A hose connection for a bench liquid channel. It is cemented into an acrylic plate and takes a flexible hose of 45 mm bore with a clip.

Measure from the shoulder at the bottom of the plate's socket. The socket is 45.2 mm across and 12 mm deep, and a 40 mm bore continues behind it. Spheres up to 8 mm travel through with the liquid, water with glycerol, at 15 l/min, so there must be no step inside and no place where they can arch. Pressure is under 0.1 bar.

Somebody will lean on the outer end with up to 100 N. Keep that end within 50 mm of the shoulder, or the apparatus could tip. The yearly need is 40, two to a product.

The bore continues the plate's 40 mm, five coarse spheres wide, and the outside is 45 mm, so the wall is 2.5 mm. PVC-U pipe is stocked with a thick wall and can be cemented. It is bored, turned and parted off in one chucking.

The first 12 mm fill the socket, with 0.1 mm a side for cement and a 0.8 mm lead-in. The next 14 mm are plain, as a seat for the clip. Three barbs of 7 mm follow, which makes 47 mm in all.

Each barb rises to 47 mm, so it stretches the hose by 2 mm. It tapers toward the outer end and has its step toward the plate: the hose slides on and is held.

A 100 N load acts 35 mm from the plate's face. That is 3,500 N mm on a section modulus of 3,360 mm³, or 1 MPa.

The part in CadQuery (millimetres):

```python
"""Pipe."""

import cadquery as cq

COARSE_D = 8
PIPE_BORE_D = 5 * COARSE_D  # too wide for spheres to arch across
PIPE_D, BARB_D, PIPE_LEAD_IN = 45, 47, 0.8  # for hose of 45 (1 3/4 inch) bore
SOCKET_DEPTH = 12
BARBS, BARB_L, BARB_LAND, CLIP_SEAT_L = 3, 7, 1, 14
PIPE_L = SOCKET_DEPTH + CLIP_SEAT_L + BARBS * BARB_L

radius, bore = PIPE_D / 2, PIPE_BORE_D / 2
barb_starts = [PIPE_L - (BARBS - k) * BARB_L for k in range(BARBS)]
barbs = [corner for z in barb_starts for corner in ((radius, z), (BARB_D / 2, z), (BARB_D / 2, z + BARB_LAND))]

# Spigot, seat for the hose's clip, barbs
result = (
    cq.Workplane("XZ")
    .polyline([(bore, 0), (radius - PIPE_LEAD_IN, 0), (radius, PIPE_LEAD_IN), *barbs, (radius, PIPE_L), (bore, PIPE_L)])
    .close()
    .revolve(360, (0, 0, 0), (0, 1, 0))
)
```
